Two shells cover a robot's forearm. This outer one must fit both arms. The metal inside carries the load.

Datum: elbow axis; x outward, y fore and aft, z up.

- The upper arm ends in a half round of radius 45 with its flat face at x −2; the elbow bends 0 to 100°.
- Through that face pass a 28 mm hub on the axis and, at radius 32, a 3 mm lead (anywhere in the upper half circle) and an 8 mm stop pin (up to 50° either side of straight down).
- Metal channel: face at x −14.5, screw holes at z −56 and −80.
- Wrist housing: radius 27 mm, but 28.5 mm on the inner side, lower face at z −158.2, its tail 35 mm rearward on the left arm and forward on the right; a 53 mm ring lies below it.
- A turning collar starts at z −173.
- The inner shell is removable.
- Gripped by children; painted; 100 a year.

Bosses, curved slots and a closed cuff in one thin shell suit powder printing in PA12; no mould would pay for 100 a year. The wall is 2 mm, but 1.6 mm where the step below the elbow slopes.

Beside the elbow the shell is a flat face at x −3.5, which runs 1.5 mm from the upper arm. Below, it steps out to full width 48 mm from the axis, 3 mm clear of the half round. The step slopes away at front and back, because at 100° the upper arm lies across it, tipped 10° below level. Only about 2 mm is left there, so the crook of the elbow can crush a child's finger: the elbow servo's 4.1 N m at stall gives about 200 N at a lever of 20 mm. Room for a child's finger, 12 mm, would put the step 10 mm lower, past the channel screw at z −56. So the designer of the controls is asked to set that servo's current limit to 1.5 N m before children touch the arm, which leaves 75 N, still a hard pinch. It can't go much lower: to lift the level forearm, with the hand and 0.1 kg in it, takes about 1.3 N m. The lead gets an 8 mm slot and the stop pin a 10 mm one, both arcs of radius 32.

Most of the shell ends at x −5.5, where four bosses take the inner shell's screws. The cuff stays a whole ring. A 5 mm deep recess in it, which the wrist housing enters by 4 mm with 0.3 mm of play, centres the shell on the housing. It is cut for a tail one way only: on the right arm shell and housing both turn half round, so one shell fits both arms anyway. With a second pocket, only the 53 mm ring in its 54 mm bore would stop the shell on that side, at 0.5 mm. Two 8 mm posts reach in to the channel.

The model, in build123d:

```python
"""Forearm outer."""

import math
from functools import cache
from build123d import *

FOREARM = 173
ELBOW_RANGE = (0, 100)
ARM_WALL = 2
THIN = 1.9
LINK_T = 9.53
CLEAR = {2.5: 2.9, 3: 3.4, 4: 4.5, 5: 5.5, 6: 6.6, 8: 9}
PILOT, WELL_D, BOSS_D = 2.3, 7, 11  # for thread-forming screws of 2.9
FAR = 600
BEARINGS = {"6002": (15, 32, 9, 20.4), "6804": (20, 32, 7, 23.8), "F6802": (15, 24, 5, 17.9), "RB2508": (25, 41, 8, 32.2)}  # bore, outside, width, inner ring
LAP_R, LAP_ROOM, LAP_X, LAP_GAP = 45, 48, -ARM_WALL, 1.5
FORE_ROWS = [(-172, -29, 29, -31, 31, 2), (-163, -34, 34, -37, 37, 2.4), (-148, -38, 37, -41, 41, 2.9), (-110, -43, 41, -44, 44, 3),
             (-65, -48, 43, -45, 45, 3.1), (-20, -50, 38, -43, 43, 3.2), (20, -48, 36, -42, 42, 3.2), (38, -43, 34, -40, 40, 3), (48, -34, 30, -36, 36, 2.6)]
FORE_WELLS = [(y, z) for y in (-30, 30) for z in (-74, -96)]
CROSSING_R = 32
SMALL_SERVO = (28, 46, 29)
SMALL_TAIL = 34
OVERRUN = 2
ELBOW_PIN_R = 32
ELBOW_PIN_WAY = 10
ELBOW_HALF = (ELBOW_RANGE[1] - ELBOW_RANGE[0]) / 2
RING_T = 2.28
WRIST_RING_D = 53
RING_NIP = 0.12
RACE_TOP = LINK_T + RING_NIP
RACE_LOW, SERVO_FACE = RACE_TOP - BEARINGS["RB2508"][2], RACE_TOP + RING_T
HUB_D, HUB_NECK, COLLAR_RECESS = 28, SMALL_SERVO[0] / 2 + 0.5, 1.5
WRIST_HUB_Z = -FOREARM - COLLAR_RECESS + HUB_NECK
WRIST_SERVO_Z, CUFF_FACE = WRIST_HUB_Z + SERVO_FACE, WRIST_HUB_Z + RACE_LOW + RING_NIP
CHANNEL_W = 38
CHANNEL_SCREWS = [(0, -56), (0, -80)]
WRIST_HOUSING_R, CUFF_PILOT, CUFF_PLAY = 27, 4, 0.3
TENON = (9, CHANNEL_W - 2 * THIN - 0.1, 26)
TENON_X = -24
ON_BASE = (Align.CENTER, Align.CENTER, Align.MIN)
CENTRE = ((0, 0),)
CUT = Mode.SUBTRACT


def ring_of(diameter, count, start=0):
    return [(diameter / 2 * math.cos(a), diameter / 2 * math.sin(a)) for a in (math.radians(start + 360 * k / count) for k in range(count))]


def boss(d, low, high, at=CENTRE, on=Plane.XY, mode=Mode.ADD):
    """Cylinders at points of a plane, from low to high along its normal."""
    with Locations(on.offset(low)), Locations(*at):
        Cylinder(d / 2, high - low, align=ON_BASE, mode=mode)


def hole(d, low=-FAR, high=FAR, at=CENTRE, on=Plane.XY):
    boss(d, low, high, at, on, CUT)


def block(x=(-FAR, FAR), y=(-FAR, FAR), z=(-FAR, 3 * FAR), mode=Mode.ADD, on=Plane.XY):
    with Locations(on), Locations((x[0], y[0], z[0])):
        Box(x[1] - x[0], y[1] - y[0], z[1] - z[0], align=(Align.MIN,) * 3, mode=mode)


def outline(points, on=Plane.XY):
    """A closed sketch through (x, y) or (x, y, corner radius)."""
    clockwise = sum(a[0] * b[1] - a[1] * b[0] for a, b in zip(points, [*points[1:], points[0]])) < 0
    with BuildSketch(on) as shape:
        Polygon(*[p[:2] for p in (points[::-1] if clockwise else points)], align=None)
        for x, y, radius in (p for p in points if len(p) > 2 and p[2]):
            fillet(shape.vertices().sort_by_distance((x, y, 0))[0], radius)
    return shape.sketch


def prism(points, low, high, on=Plane.XY, mode=Mode.ADD):
    extrude(outline(points, on.offset(low)), high - low, dir=on.z_dir, mode=mode)


def even(rows, count):
    """Rows at even steps, on curves that pass through the given ones and never overshoot them."""
    steps = [math.hypot(b[0] - a[0], max(abs(v - u) for u, v in zip(a[1:5], b[1:5]))) for a, b in zip(rows, rows[1:])]
    rates = [[(v - u) / h for u, v in zip(a, b)] for a, b, h in zip(rows, rows[1:], steps)]
    slopes = [rates[0], *([2 * p * q / (p + q) if p * q > 0 else 0 for p, q in zip(a, b)] for a, b in zip(rates, rates[1:])), rates[-1]]
    out = []
    for i in range(count):
        s, k = i * sum(steps) / (count - 1), 0
        while k < len(steps) - 1 and s > steps[k]:
            s, k = s - steps[k], k + 1
        t, h = s / steps[k], steps[k]
        out.append([(1 + 2 * t) * (1 - t) ** 2 * a + t * (1 - t) ** 2 * h * p + t * t * (3 - 2 * t) * b + t * t * (t - 1) * h * q
                    for a, b, p, q in zip(rows[k], rows[k + 1], slopes[k], slopes[k + 1])])
    return out


def sculpted(rows, wall=0.0, count=16, around=28, draft=0):
    """A smooth upright loft through rows; fullness 2 is an ellipse, 4 nearly square. With wall: the room inside it."""
    rings = []
    for z, x0, x1, y0, y1, n in even(rows, count):
        spokes = [(c, s, (abs(c) ** n + abs(s) ** n) ** (-1 / n)) for c, s in ring_of(2, around, 90 + 720 / around)]
        ring = [((x1 if c > 0 else -x0) * c * r, (y1 if s > 0 else -y0) * s * r) for c, s, r in spokes]
        rings.append([Vector(x - (x / x1) ** 5 * abs(y) * math.tan(math.radians(draft)), y, z) for x, y in ring])
    sections = []
    for i, ring in enumerate(rings):
        below, above = rings[max(i - 1, 0)], rings[min(i + 1, count - 1)]
        points = [p - (ring[(k + 1) % around] - ring[k - 1]).cross(above[k] - below[k]).normalized() * wall for k, p in enumerate(ring)]
        if i in (0, count - 1):
            level = sum(p.Z for p in points) / around
            points = [Vector(p.X, p.Y, level) for p in points]
        sections.append(Wire([Edge.make_spline(points, periodic=True, parameters=list(range(around + 1)))]))
    return Solid.make_loft(sections)


def screw_wells(at, on):
    """Wells, clearance holes and pilots for screws that cross a shell's split, which is the plane, from below."""
    hole(WELL_D, -FAR, -3, at, on)
    hole(CLEAR[3], -3, 0, at, on)
    hole(PILOT, 0, 12, at, on)


def round_off_lap(z, way, wall):
    """Ends a link in a half round about the elbow's axis at z; way is the side on which it ends."""
    with BuildSketch(Plane.YZ) as waste:
        with Locations((0, z + way * 50)):
            Rectangle(200, 100)
        with Locations((0, z)):
            Circle(LAP_R - wall, mode=CUT)
    extrude(waste.sketch, 100, both=True, mode=CUT)


FORE_SPLIT = LAP_X - LAP_GAP - ARM_WALL


def fore_skin(wall=0.0):
    step = -LAP_ROOM - wall
    with BuildPart() as arm:
        add(sculpted(FORE_ROWS, wall, 22))
        round_off_lap(0, 1, wall)
        prism([(70, 100), (-70, 100), (-70, step - 42), (-18, step, 35), (18, step, 35), (70, step - 42)], LAP_X - LAP_GAP - wall, 100, Plane.YZ, CUT)
    return arm.part


def wrist_housing_plan(play=0.0):
    """Corners of the wrist housing, with the tenon toward -x and the servo's tail toward +y."""
    r, back, side, tail = (size + play for size in (WRIST_HOUSING_R, TENON[0] / 2 - TENON_X, TENON[1] / 2, SMALL_TAIL + 1))
    return [(-back, -side, 2), (-12, -r, 12), (r, -r, r - 1), (r, 15 + play, 20), (13 + play, tail, 6), (-13 - play, tail, 6), (-back, side, 2)]


@cache
def fore_shell():
    with BuildPart() as room:
        add(fore_skin(ARM_WALL))
        block(z=(-FAR, CUFF_FACE + CUFF_PILOT), mode=CUT)  # the cuff is solid
        hole(BOSS_D, at=FORE_WELLS, on=Plane.YZ)
        hole(8, FORE_SPLIT + 1, FAR, CHANNEL_SCREWS, Plane.YZ)
    with BuildPart() as arm:
        add(fore_skin())
        add(room.part, mode=CUT)
        hole(HUB_D + 0.4, -10, 0, on=Plane.YZ)
        with BuildSketch(Plane.YZ):  # the wrist's lead and the end pin run in these slots as the elbow bends
            SlotArc(Edge.make_circle(CROSSING_R, start_angle=-OVERRUN, end_angle=180 + OVERRUN), 8)
            SlotArc(Edge.make_circle(ELBOW_PIN_R, start_angle=270 - ELBOW_HALF - OVERRUN, end_angle=270 + ELBOW_HALF + OVERRUN), ELBOW_PIN_WAY)
        extrude(amount=FORE_SPLIT - 1, mode=CUT)
        hole(WRIST_RING_D + 1, -FAR, CUFF_FACE)
        prism(wrist_housing_plan(CUFF_PLAY), CUFF_FACE - 1, CUFF_FACE + CUFF_PILOT, mode=CUT)  # shell and housing turn together, so the tail always points toward +y
        screw_wells(FORE_WELLS, Plane.YZ.offset(FORE_SPLIT))
    return arm.part


with BuildPart() as half:
    add(fore_shell())
    block(x=(-FAR, FORE_SPLIT), z=(WRIST_SERVO_Z, FAR), mode=CUT)
    boss(8, -HUB_NECK, FORE_SPLIT + 1, CHANNEL_SCREWS, Plane.YZ)
    hole(PILOT, -HUB_NECK, -1, CHANNEL_SCREWS, Plane.YZ)

result = half.part
```
